A robot's sweeping roller must follow the floor, so it rides in a floating frame. Design the frame. Datum: the roller's axis at the robot's centre plane; x right, y forward, z up.

- Roller: 38 mm diameter, x = -82 to 90.5, open below. Its idle end turns on a cap of 19.6 mm radius, which slips into the frame from below and sits at x = 91 to 95.
- Pivots: two saddles, open below until the bottom cover closes them, 5.24 mm in diameter and 3 mm wide, at x = ±76.1, y = -50, z = 0.
- Float: 2.5 degrees down, 5.5 up. Fixed stops lie at y = 32, x = ±73, one 4.5 mm below the axis and one 10.1 above.
- A gear case with motor fits the end at x = -83, by screws at y = ±23.8, z = 0.
- A soft air duct, 44 x 17 mm, leaves rearward at z = 13 to 30.
- A removable guard hooks on at x = -42 and 50, y = ±23.8, at axis height, with hooks that taper from 12 mm wide at z = -10 to 11 mm at the axis.
- When risen, nothing may pass z = 38.5.
- Drive torque peaks at 0.1 N m. Dusty air; 300,000 a year.

Little force acts here beyond the deck's own weight and 0.1 N m of drive torque, so ABS with 1.8 mm walls is enough. What matters is one moulding that holds tunnel, pivots and stops in line.

The tunnel's radius is 19.8 mm, which leaves 0.8 mm round the roller, so that little air leaks past it. A hood on top gathers the air and turns it rearward into the duct.

Two arms reach back to stub pins of 5 mm that enter the saddles from below. Two fingers reach forward 82 mm from the pivots; at that distance the float is 3.6 mm down and 7.9 mm up, easy to hold with moulded stops. Ledges beside the tunnel take the guard's hooks, and cheeks keep the guard from sliding sideways.

The mould parts flat through the roller's axis. One core forms tunnel and hood from below, one the duct's opening from behind, and one the two screw holes at the drive end.

The model, in build123d:

```python
"""Roller deck. The origin is on the floor at the robot's centre; the roller's axis, the brief's datum, lies at y = 36, z = 19."""

from functools import cache
from math import acos, atan2, cos, degrees, hypot, radians, sin, tan
from build123d import *

def polar(r, angle, about=(0, 0)):
    return about[0] + r * cos(radians(angle)), about[1] + r * sin(radians(angle))


THIN = 1.8
DRAFT = 0.6
CORNER, SHUT_OFF = 0.9, 3  # radius of the mouldings' inside corners; draft where a mould's steel shuts on steel
INSIDE = 14.5
TOP = 82
SMALL_PILOT = 0.9
ROLLER = (36, 19)
TUNNEL_R, TUNNEL_X, DECK_ARM_X, DECK_PIVOT_Y, DECK_FLOAT = 19.8, (-83, 95.5), 73, -14, (-2.5, 5.5)
REST_Y, REST_TOP = 68, 2.2  # the deck's two stop fingers: their tips, and their height over the pivot
GUARD_Z = (4.5, 6.3, 9)
MOUTH_MID = 4
LATCH_X = 46
LATCH_OFF = 23.8
LATCH_W = 12
INLET = (-22, 32, 22, 49)
DECK_LUG = 23.8


def disc(r, at=(0, 0)):
    return Face(Wire.make_circle(r)).moved(Pos(at[0], at[1]))


def discs(r, points):
    return [disc(r, p) for p in points]


def outline(*arcs):
    """A face bounded by points and three-point arcs, joined by straight lines."""
    edges = []
    for this, following in zip(arcs, [*arcs[1:], arcs[0]]):
        if len(this) == 3:
            edges.append(Edge.make_three_point_arc(*this))
        if (Vector(this[-1]) - Vector(following[0])).length > 1e-5:
            edges.append(Edge.make_line(this[-1], following[0]))
    face = Face(Wire(edges))
    return face if face.normal_at().Z > 0 else -face


def polygon(*corners):
    """Corners (x, y), or (x, y, radius) where they are rounded."""
    arcs = []
    for before, corner, after in zip([corners[-1], *corners], corners, [*corners[1:], corners[0]]):
        at = Vector(corner[:2])
        if len(corner) < 3 or not corner[2]:
            arcs.append([at])
            continue
        a, b = (Vector(before[:2]) - at).normalized(), (Vector(after[:2]) - at).normalized()
        half, r = acos(a.dot(b)) / 2, corner[2]
        arcs.append([at + a * (r / tan(half)), at + (a + b).normalized() * (r / sin(half) - r), at + b * (r / tan(half))])
    return outline(*arcs)


def rect(x0, y0, x1, y1, r=0, grow=0):
    r = r and max(r + grow, 0.4)
    return polygon((x0 - grow, y0 - grow, r), (x1 + grow, y0 - grow, r), (x1 + grow, y1 + grow, r), (x0 - grow, y1 + grow, r))


def block(w, h, at=(0, 0), r=0, heading=0):
    return rect(-w / 2, -h / 2, w / 2, h / 2, r).moved(Pos(at[0], at[1]) * Rot(0, 0, heading))


def hull(*circles, grow=0):
    """The band stretched round circles (x, y, r)."""
    outer = [max(circles, key=lambda c: c[0] * cos(radians(a + 0.3)) + c[1] * sin(radians(a + 0.3)) + c[2]) for a in range(360)]
    ring = [c for c, before in zip(outer, [outer[-1], *outer]) if c != before]
    leave = [degrees(atan2(b[1] - a[1], b[0] - a[0]) - acos((a[2] - b[2]) / hypot(b[0] - a[0], b[1] - a[1]))) for a, b in zip(ring, [*ring[1:], ring[0]])]
    return outline(*([polar(c[2] + grow, come + k * ((go - come) % 360) / 2, c) for k in range(3)] for c, come, go in zip(ring, [leave[-1], *leave], leave)))


ALONG_X, ALONG_Y = Plane.YZ, Plane.XZ  # sketches in (y, z) run toward +x, those in (x, z) toward -y


def prisms(sketches, start, end, slope=DRAFT, plane=Plane.XY, radius=0):
    """Sketches extruded from start to end, narrowing by the draft as they go. radius rounds the edges at the end."""
    way, solids = Vector(0, 0, 1 if end > start else -1), []
    for face in [f for s in (sketches if isinstance(sketches, list) else [sketches]) for f in s.faces()]:
        solid = extrude(face.moved(Pos(0, 0, start)), abs(end - start), dir=way, mode=Mode.PRIVATE).solid()
        if slope:
            solid = solid.draft([f for f in solid.faces() if abs(f.normal_at().Z) < 0.5], Plane((0, 0, start), z_dir=way), slope)
        if radius:
            solid = solid.fillet(radius, solid.edges().filter_by_position(Axis.Z, end - 0.01, end + 0.01))
        solids.append(solid.moved(plane.location))
    return solids


def prism(sketch, start, end, slope=DRAFT, plane=Plane.XY):
    return prisms(sketch, start, end, slope, plane)[0]


def pad(sketches, start, end, slope=DRAFT, plane=Plane.XY, radius=0):
    add(prisms(sketches, start, end, slope, plane, radius))


def cut(solids):
    add(solids, mode=Mode.SUBTRACT)


def cored(blank, side_cores):
    """A moulding less what its cores form."""
    with BuildPart() as part:
        add(blank)
        cut([core for core, way in side_cores])
    return part.part


def flipped(sketch):
    return [sketch, *(face if face.normal_at().Z > 0 else -face for face in sketch.mirror(Plane.YZ).faces())]


REST_DROP, REST_RISE = (round((REST_Y - DECK_PIVOT_Y) * sin(radians(abs(angle))), 1) for angle in DECK_FLOAT)
DECK_LUGS = [(ROLLER[0] + side * DECK_LUG, ROLLER[1]) for side in (1, -1)]
LATCHES = [MOUTH_MID + side * LATCH_X for side in (1, -1)]
HOOD_TOP = 52.4


def tunnel_section(r, lean):
    y, z = ROLLER
    foot = r + lean * (z - GUARD_Z[1]) * tan(radians(DRAFT))
    return outline([polar(r, a, ROLLER) for a in (0, 90, 180)], [(y - foot, GUARD_Z[1])], [(y + foot, GUARD_Z[1])])


@cache
def roller_deck_blank():
    (y, z), (x0, x1), rear = ROLLER, TUNNEL_X, ROLLER[0] - TUNNEL_R - THIN
    arms, rests = (flipped(rect(DECK_ARM_X - 1.4, y0, DECK_ARM_X + 1.4, y1)) for y0, y1 in ((DECK_PIVOT_Y - 4.5, y), (y, REST_Y)))
    hood = rect(INLET[0] - 4, rear - 0.6, INLET[2] + 4, y + 2.5)
    ledges = [block(LATCH_W + 1, 2 * LATCH_OFF, (x, y)) for x in LATCHES]
    cheeks = [block(1.4, 2 * LATCH_OFF + 2.4, (x + side * (LATCH_W / 2 + 0.5), y)) for x in LATCHES for side in (1, -1)]  # keep the guard from sliding sideways
    with BuildPart() as part:
        pad(tunnel_section(TUNNEL_R + THIN, -1), x0, x1, 0, ALONG_X)
        pad(rect(INLET[0] - 4, 0, INLET[2] + 4, y + 2.5, 2.6), z, HOOD_TOP, radius=THIN)
        fillet(part.edges(Select.NEW).filter_by_position(Axis.Z, z + 1, HOOD_TOP), CORNER)
        add(prism(rect(x0, rear - 0.6, x1, 90), z, TOP).fuse(prism(rect(x0, rear - 0.6, x1, 90), z, 0)), mode=Mode.INTERSECT)
        pad([hood, *ledges, *cheeks], z, INSIDE)
        pad(rests, z, INSIDE + REST_DROP)
        pad(arms, z, z - 3.5)
        pad(arms, z, z + 1.8)
        pad(rests, z, z + REST_TOP)
        pad([disc(2.5, (DECK_PIVOT_Y, z))], DECK_ARM_X, DECK_ARM_X + 7, 0, ALONG_X)
        pad([disc(2.5, (DECK_PIVOT_Y, z))], -DECK_ARM_X, -DECK_ARM_X - 7, 0, ALONG_X)
        pad([hull((u, v, 2.6), (u + (y - u) / 5, v, 4.6)) for u, v in DECK_LUGS], x0, x0 + 7, 0, ALONG_X)
    return part.part


def roller_deck_cores():
    """The tunnel and the hood's room, whose core stands out of both ends; the inlet, and the pilots of the gear case's screws."""
    (y, z), (x0, x1) = ROLLER, TUNNEL_X
    tunnel = prism(tunnel_section(TUNNEL_R, 1), x0 - 3, x1 + 3, 0, ALONG_X) & prism(rect(x0 - 2.5, 0, x1 + 2.5, 2 * y), GUARD_Z[1], HOOD_TOP, SHUT_OFF)
    hood = prisms(rect(INLET[0] - 2.2, y - TUNNEL_R + 0.3, INLET[2] + 2.2, y + 0.7, 1.3), z, HOOD_TOP - THIN, radius=CORNER)
    pins = prisms(discs(SMALL_PILOT, DECK_LUGS), TUNNEL_X[0] + 5.6, TUNNEL_X[0] - 10, 0, ALONG_X)
    pins = prism(rect(5, 14, 67, 24), TUNNEL_X[0] - 10, -140, -3, ALONG_X).fuse(*pins)
    return [(tunnel.fuse(*hood), "-Z"), (prism(rect(*INLET, 3), -19, 70, -DRAFT, ALONG_Y), "-Y"), (pins, "-X")]


@cache
def make_roller_deck():
    return cored(roller_deck_blank(), roller_deck_cores())


result = make_roller_deck()
```
